- Makes the wearer of a grey work vest visible from behind in poor light.
- It is sewn on a cotton flap across the shoulder blades. Datum: the middle of the flap's free lower edge.
- The flap is 244 mm wide at that edge and widens evenly to 268 mm at 50 mm up; it is flat there.
- A label patch begins 51 mm up.
- The high-visibility clothing standard EN ISO 20471 counts a band only from 50 mm height.
- Nothing pulls on it, but straps move under the flap and lift it.
- 300 a year.

There are 51 mm between the flap's edge and the label, and a band needs 50, so the stripe is 50 mm high. To show as much as it can, it takes the flap's full width. That makes it a trapezoid, 244 mm wide below and 268 mm above, with its ends in line with the flap's sides.

It is reflective tape, laser-cut because the slanted ends need no die at this volume. One closed row of stitches runs 3 mm in from the lower and upper edges and 3 to 4 mm in from the ends. It holds all four sides down when the straps lift the flap.

CAD program (build123d, mm):

```python
"""Back stripe: x runs across, y up and z off the wearer.

The origin is not the brief's datum: the middle of the flap's lower edge, on its outer face, lies at (0, 203, 9.5).
"""

import math
from dataclasses import dataclass
from build123d import *

CLOTH = 1  # flame-retardant cotton of 320 g/m2 with its interfacing
LINING = 0.5  # spacer mesh
FOAM = 6  # EVA
PAD = LINING + FOAM + CLOTH
TAPE = 1  # webbing, binding, reflective tape and each half of a hook-and-loop fastener
LAP = PAD + 2 * TAPE  # from one padded panel to the next one that laps over it
BINDING_BACK = 2
STITCH_W, STITCH_DEEP = 0.8, 0.3  # the dent that a row of stitches pulls into the cloth; the thread is left out
STITCH_IN = 3
WAIST_Y, WAIST_Z = 108, 1130  # the hollow of the back
BACK_LEAN, HOLLOW_R = 9, 14
NAPE_V = 276
NAPE_R = 50
ARMHOLE_V = 205
ARMHOLE_SKEW, ARMHOLE_R, ARMHOLE_TURN = 25, 24, 45  # the edge above the armhole's dart turns in to meet the cuff
YOKE_FLARE = 7  # as worn, the flap's free lower edge stands off over the straps
STRIPE_HALF = [(122, 203, 0), (134, 253, 0)]
CHEST_DEPTH = 242  # inside the vest
BREAST_U, BREAST_R, BREAST_TURN = 12, 150, 17
SIDE_FLAP_V = (39, 135)
SIDE_FLAP_R, SIDE_FLAP_TURN = 25, 56
CORNER_U, CORNER_R, CORNER_TURN = 112, 34, 78
CHEST_FLANK_R, CHEST_FLANK_TURN, CHEST_CORNER_R = 260, 20, 42
CHEST_CUFF_GAP = 8
BELT_FLANK_R = 240
BELT_FLANK_TURN = 22
BELT_CORNER_R = 36
BELT_CORNER_TURN = 37
RUN = 8  # the straight between two rolls


def sin(degrees):
    return math.sin(math.radians(degrees))


def cos(degrees):
    return math.cos(math.radians(degrees))


def tan(degrees):
    return math.tan(math.radians(degrees))


UP = Vector(0, 0, 1)


class Facet:
    """A flat stretch of the shape in which a piece is worn, with the rolled bends that lead on from it.
    The first facet is given by a plane and stands for the whole form. Patterns have u across, v up and heights off the wearer."""

    def __init__(self, plane=Plane.XY):
        self.place, self.frame, self.rolls, self.bend = Location(plane), Location(), [], None

    def roll(self, at, way, radius, angle, side=0, span=(-math.inf, math.inf)):
        """Rolls on from the flat point at, toward way: round the wearer if the radius is positive.
        side keeps the bend to one half of the pattern, and span to what lies between two darts."""
        facet = Facet()
        facet.bend = Roll(self.frame, Vector(at), Vector(way).normalized(), radius, abs(radius) * math.radians(angle), side, span, facet)
        facet.place, facet.frame = self.place, facet.bend.frame_at(facet.bend.length)
        self.rolls.append(facet.bend)
        return facet

    def onto(self, plane, radius, side=0):
        """Rolls on until it lies in that plane."""
        target = Plane((self.place * self.frame).inverse() * Location(plane))
        way = Vector(target.z_dir.X, target.z_dir.Y).normalized() * math.copysign(1, radius)
        angle = target.z_dir.get_angle(UP)
        corner = target.z_dir.dot(target.origin) / target.z_dir.dot(way)
        return self.roll(way * (corner - abs(radius) * tan(angle / 2)), way, radius, angle, side)

    def then(self, straight, radius, angle):
        """Runs straight on, and rolls again."""
        return self.roll(self.past(straight), self.bend.way, radius, angle)

    def round_bar(self, place, x, sense, radius, angle):
        """Rolls round a bar that lies at x in a buckle's or slide's place; the strap comes along that x axis, or against it."""
        at, ahead = (self.flat((place * Pos(x + step, 0)).position) for step in (0, sense))
        return self.roll(at, ahead - at, radius, angle)

    def past(self, straight=0):
        """The flat point so far past the bend that leads here."""
        return self.bend.start + self.bend.way * (self.bend.length + straight)

    def in_line(self, bend, point):
        """Where a strap that runs square through an earlier bend comes level with a flat point past this one."""
        return bend.start + bend.way * (point - bend.start).dot(self.bend.way) / bend.way.dot(self.bend.way)

    def plane(self, height=0):
        return Plane(self.place * self.frame).offset(height)

    def flat(self, point):
        """The flat point under a point of the product."""
        local = self.plane().to_local_coords(Vector(point))
        return Vector(local.X, local.Y)

    def frame_at(self, point):
        for bend in self.rolls:
            if bend.takes(point):
                return bend.frame_at(bend.along(point)) if bend.along(point) < bend.length else bend.next.frame_at(point)
        return self.frame

    def spot(self, u, v, height=0):
        """Where a flat point is worn, with z off the wearer."""
        return self.place * self.frame_at(Vector(u, v)) * Pos(u, v, height)


@dataclass
class Roll:
    """A rolled bend: it begins at start, runs toward way and takes up length of the flat."""
    frame: Location
    start: Vector
    way: Vector
    radius: float
    length: float
    side: int
    span: tuple
    next: Facet

    def along(self, point):
        return (point - self.start).dot(self.way)

    def takes(self, point, run=0):
        return self.along(point) > run and self.side * point.X >= 0 and self.span[0] < point.Y < self.span[1]

    def at_height(self, v):
        """Where a strap that runs square through this bend passes that height of the pattern."""
        return self.start + self.way * (v - self.start.Y) / self.way.Y

    def frame_at(self, run):
        turn = Location((0, 0, 0), UP.cross(self.way), math.degrees(run / self.radius))
        return self.frame * Pos(self.start - UP * self.radius) * turn * Pos(UP * self.radius - self.start - self.way * run)

    def point(self, point):
        run, reach = self.along(point), self.radius + point.Z
        return point + self.way * (reach * math.sin(run / self.radius) - run) + UP * reach * (math.cos(run / self.radius) - 1)

    def curve(self, edge, backward=False):
        first, last = (edge @ 1, edge @ 0) if backward else (edge @ 0, edge @ 1)
        run = abs(self.along(last) - self.along(first))
        if edge.geom_type == GeomType.LINE and run < 1e-6:
            return Edge.make_line(self.point(first), self.point(last))
        if edge.geom_type == GeomType.LINE and edge.length - run < 1e-9:
            return Edge.make_three_point_arc(self.point(first), self.point(edge @ 0.5), self.point(last))
        steps = 2 * math.ceil(4 + 12 * run / abs(self.radius))
        return Edge.make_spline([self.point(edge @ abs(backward - k / steps)) for k in range(steps + 1)], parameters=list(range(steps + 1)))

    def face(self, face):
        """A face of the flat piece, rolled."""
        heights = [corner.Z for corner in face.vertices()]
        if max(heights) - min(heights) > 1e-6:
            low, high = (edge for edge in face.edges() if abs((edge @ 0).Z - (edge @ 1).Z) < 1e-6)
            return Face.make_surface_from_curves(self.curve(low), self.curve(high, (low % 0.5).dot(high % 0.5) < 0))
        across = UP.cross(self.way)
        box = Plane(self.start, self.way, UP).to_local_coords(face).bounding_box()
        corner = self.start + across * (box.min.Y - 2) + UP * heights[0]
        runs = (box.min.X - 0.2, box.center().X, box.max.X + 0.2)
        drum = Face.extrude(Edge.make_three_point_arc(*(self.point(corner + self.way * run) for run in runs)), across * (box.size.Y + 4))
        rim, *holes = (Wire([self.curve(edge) for edge in wire.edges()]) for wire in (face.outer_wire(), *face.inner_wires()))
        patch = drum.split_by_perimeter(rim, Keep.INSIDE)
        for hole in holes:
            patch = patch.split_by_perimeter(hole, Keep.OUTSIDE)
        return patch


def parted(faces, bend, run):
    """The faces before and beyond a line across a bend."""
    line = Plane(bend.start + bend.way * run, z_dir=bend.way)
    before, beyond = [], []
    for face in faces:
        box = line.to_local_coords(face).bounding_box()
        parts = face.split(line, Keep.ALL) if box.min.Z < -1e-4 and box.max.Z > 1e-4 else [face]
        taken = [bend.takes(part.center(CenterOf.MASS), run) for part in parts]
        for part, goes in zip(parts if any(taken) else [face], taken):
            (beyond if goes else before).append(part)
    return before, beyond


def wrapped(faces, facet):
    result = []
    for bend in facet.rolls:
        faces, beyond = parted(faces, bend, 0)
        rolled, beyond = parted(beyond, bend, bend.length)
        result += [bend.face(face).moved(bend.frame) for face in rolled] + wrapped(beyond, bend.next)
    return result + [face.moved(facet.frame) for face in faces]


def worn(blank, form):
    """The flat piece wrapped on a form. It keeps its blank and form for the cutting table."""
    piece = Solid(Shell(wrapped(blank.faces(), form)))
    piece.blank, piece.form, piece.mirrored = blank, form, False
    return piece


def across(place):
    """The same place on the other side of the body."""
    plane = Plane(place)
    (x, y, z), run, out = plane.origin, plane.x_dir, plane.z_dir
    return Location(Plane((-x, y, z), (run.X, -run.Y, -run.Z), (-out.X, out.Y, out.Z)))


def both(half):
    """A symmetric pattern from its half."""
    return [*half, *((-u, v, radius) for u, v, radius in reversed(half))]


def oblong(us, vs, radius=0):
    (u0, u1), (v0, v1) = sorted(us), sorted(vs)
    return [(u0, v0, radius), (u1, v0, radius), (u1, v1, radius), (u0, v1, radius)]


def centred(size):
    return -size / 2, size / 2


def strip(start, end, width):
    """The pattern of a straight length of tape."""
    start, end = Vector(start), Vector(end)
    half = UP.cross(end - start).normalized() * width / 2
    return [(corner.X, corner.Y, 0) for corner in (start - half, end - half, end + half, start + half)]


def rim(pattern, closed=True):
    """The lines and arcs of a pattern, in order."""
    points, turns = [Vector(u, v) for u, v, _ in pattern], []
    for k, (point, (_, _, radius)) in enumerate(zip(points, pattern)):
        if not radius:
            turns.append((point, None, point))
            continue
        back, on = (points[k - 1] - point).normalized(), (points[(k + 1) % len(points)] - point).normalized()
        half = back.get_angle(on) / 2
        reach, sag = radius / tan(half), radius * (1 / sin(half) - 1)
        turns.append((point + back * reach, point + (back + on).normalized() * sag, point + on * reach))
    edges = []
    for (first, middle, last), following in zip(turns, turns[1:] + turns[:closed]):
        if middle is not None:
            edges.append(Edge.make_three_point_arc(first, middle, last))
        edges.append(Edge.make_line(last, following[0]))
    return edges


def outline(pattern):
    return Face(Wire(rim(pattern)))


def box_stitch(us, vs, cross=True):
    a, b, c, d = ((u, v) for u, v, _ in oblong(us, vs))
    return [[a, b, c, d, a, c], [b, d]] if cross else [[a, b, c, d, a]]


def border(us, vs):
    """The topstitch round a patch."""
    return box_stitch(*((low + STITCH_IN, high - STITCH_IN) for low, high in (sorted(us), sorted(vs))), cross=False)


def layer(pattern, form, height, thickness, windows=(), holes=(), hole=0, seams=()):
    """One layer of cloth, foam or sheet: cut to its pattern, stitched, and wrapped on its form at a height off the wearer."""
    with BuildPart() as blank:
        with BuildSketch(Plane.XY.offset(height)):
            add(outline(pattern))
            for window in windows:
                add(outline(window), mode=Mode.SUBTRACT)
            if holes:
                with Locations(*holes):
                    Circle(hole / 2, mode=Mode.SUBTRACT)
        extrude(amount=thickness, dir=UP)
        if seams:
            with BuildSketch(Plane.XY.offset(height + thickness)):
                add([outline(strip(*stitch, STITCH_W)) for seam in seams for stitch in zip(seam, seam[1:])])
            extrude(amount=STITCH_DEEP, dir=-UP, mode=Mode.SUBTRACT)
    return worn(blank.part, form)


RIGHT, LEFT = -1, 1
SIDES = (RIGHT, LEFT)
WAIST = Vector(0, WAIST_Y, WAIST_Z)
BACK_PLANE = Plane(WAIST, (-1, 0, 0), (0, cos(BACK_LEAN), -sin(BACK_LEAN)))
LOIN_PLANE = Plane(WAIST, (-1, 0, 0), (0, 1, 0))
FRONT_PLANE = Plane(WAIST - BACK_PLANE.z_dir * CHEST_DEPTH, (1, 0, 0), -BACK_PLANE.z_dir)
FRONT = Facet(FRONT_PLANE)
BREAST = {side: FRONT.roll((side * BREAST_U, 0), (side, 0), BREAST_R, BREAST_TURN) for side in SIDES}
BACK = Facet(BACK_PLANE)
LOIN = BACK.onto(LOIN_PLANE, -HOLLOW_R)


def flared(angle):
    """The flap's plane, in the back's flat coordinates. The roll at the nape that tilts it off the back by that angle is left out here,
    so it lies in the back's plane; the stripe is flat and comes out the same."""
    v = NAPE_V + NAPE_R * math.radians(angle)
    return Plane(BACK.spot(0, v) * Pos(0, -v))


YOKE = Facet(flared(YOKE_FLARE))
for side in (LEFT, RIGHT):
    CHEST_SIDE = BACK.roll((-side * CORNER_U, 0), (-side, 0), CORNER_R, CORNER_TURN, span=(0, ARMHOLE_V))
    CHEST_FLANK = CHEST_SIDE.then(RUN, CHEST_FLANK_R, CHEST_FLANK_TURN)
    CHEST_BREAST = CHEST_FLANK.onto(BREAST[side].plane(LAP), CHEST_CORNER_R)
    CHEST_END = CHEST_BREAST.onto(FRONT_PLANE.offset(LAP), BREAST_R + LAP).past(BREAST_U - CHEST_CUFF_GAP / 2).X
    WING_SIDE = LOIN.roll((-side * CORNER_U, 0), (-side, 0), CORNER_R, CORNER_TURN)
    WING_FLANK = WING_SIDE.then(RUN, BELT_FLANK_R, BELT_FLANK_TURN)
    WING_NOSE = WING_FLANK.then(2 * RUN, BELT_CORNER_R, BELT_CORNER_TURN)
for side in SIDES:
    BACK.roll((-side * CORNER_U, ARMHOLE_V), (-side * cos(ARMHOLE_SKEW), -sin(ARMHOLE_SKEW)), ARMHOLE_R, ARMHOLE_TURN, span=(ARMHOLE_V, NAPE_V))
BREAST_FLAT = CHEST_BREAST.rolls[0].start.dot(CHEST_BREAST.rolls[0].way) - CHEST_BREAST.past().X
for side, facet in BREAST.items():  # the front panel's side flaps turn where the cuffs do
    facet.roll(facet.past(BREAST_FLAT), (side, 0), SIDE_FLAP_R, SIDE_FLAP_TURN, span=(0, SIDE_FLAP_V[1] + BINDING_BACK + 1))


def patch(width, vs, form, height):
    """A label patch with its stitched border."""
    return layer(oblong(centred(width), vs, STITCH_IN), form, height, CLOTH, seams=border(centred(width), vs))


(u0, v0, _), (u1, v1, _) = STRIPE_HALF
seam = [(u, v) for u, v, _ in both([(u0 - STITCH_IN, v0 + STITCH_IN, 0), (u1 - STITCH_IN - 1, v1 - STITCH_IN, 0)])]

result = layer(both(STRIPE_HALF), YOKE, PAD + TAPE + CLOTH, TAPE, seams=[seam + seam[:1]])
```
